Customers plug their computers into the back of a hired reception robot, and staff charge it and switch it on there. This part holds those sockets behind a window in the plastic torso.

Datum: the window's centre.

- Window 80 x 44, corners R3, in a flat wall 3 mm thick. The part fits against the wall's inside. M3 screws come from outside at x ±36, y ±26.
- To be held, all within the window:
  - HDMI, opening 15.5 x 6, screws 27 apart
  - double USB, 14.5 x 16, screws 29 apart
  - RJ45, 16.5 x 14, screws 28 apart
  - charge socket with an 8 mm thread
  - push button with a 16 mm thread and an 18 mm rim
- A careless plug pushes with 50 N.
- It is handled daily, and scratches should not show.
- 1,000 robots a year, one each.

Four bought sockets and a button, all of fixed size, share 80 x 44, so the layout comes first. The two tall ones, USB and RJ45, go side by side in the lower row. HDMI, charge socket and button share the upper row. The button's rim ends 1 mm inside the window's top edge.

The panel is 92 x 62, so it overlaps the window by 6 mm at the sides and 9 above and below. In that border, four 4.2 holes take press-in M3 nuts for the screws from outside.

I choose 1.52 mm aluminium 5052, cut by laser and anodised black. The weakest section runs through the upper row, where 45 mm of width remains. A push of 50 N there, between screws 52 apart, bends it by 512 N mm. Over the whole section that is 512 / 17.4 = 29 N/mm², and a local peak has room below a yield of about 190.

CAD program (FreeCAD, mm):

```python
"""Port panel."""

import FreeCAD as App
import Part
from FreeCAD import Vector

M3_HOLE = 3.4
CLINCH_HOLE = 4.2
SHEET_T = 1.52
PORT_PANEL = (92, 62)
PORT_SCREWS = (72, 52)
SOCKETS = {"HDMI": ((-21.5, 12), (15.5, 6), 27), "USB": ((-20, -11.5), (14.5, 16), 29), "Ethernet": ((20, -11.5), (16.5, 14), 28)}  # place, opening, screws apart
JACK_AT, JACK_D, BUTTON_AT, BUTTON_D = (5.5, 12), 8, (27, 12), 16
THROUGH = 1  # cutters run past both faces of the sheet


def corners(size, about=(0, 0)):
    return [(about[0] + i * size[0] / 2, about[1] + j * size[1] / 2) for i in (-1, 1) for j in (-1, 1)]


def pair(pitch):
    return [-pitch / 2, pitch / 2]


def rounded_box(size, radius, z, height, about=(0, 0)):
    box = Part.makeBox(size[0], size[1], height, Vector(about[0] - size[0] / 2, about[1] - size[1] / 2, z))
    upright = [e for e in box.Edges if abs(e.Vertexes[0].Z - e.Vertexes[1].Z) > height / 2]
    return box.makeFillet(radius, upright)


def holes(places, d):
    return [Part.makeCylinder(d / 2, SHEET_T + 2 * THROUGH, Vector(x, y, -THROUGH)) for x, y in places]


SOCKET_SCREWS = [(at[0] + x, at[1]) for at, _, apart in SOCKETS.values() for x in pair(apart)]


def port_panel():
    sheet = rounded_box(PORT_PANEL, 3, 0, SHEET_T)
    cutters = []
    for at, opening, _ in SOCKETS.values():  # HDMI type A, two USB type A, RJ45
        cutters.append(rounded_box(opening, 0.8, -THROUGH, SHEET_T + 2 * THROUGH, at))
    cutters += holes(SOCKET_SCREWS, M3_HOLE)
    cutters += holes(corners(PORT_SCREWS), CLINCH_HOLE)
    cutters += holes([JACK_AT], JACK_D + 0.2)
    cutters += holes([BUTTON_AT], BUTTON_D + 0.2)
    return sheet.cut(cutters)


result = port_panel()
Part.show(result)
```
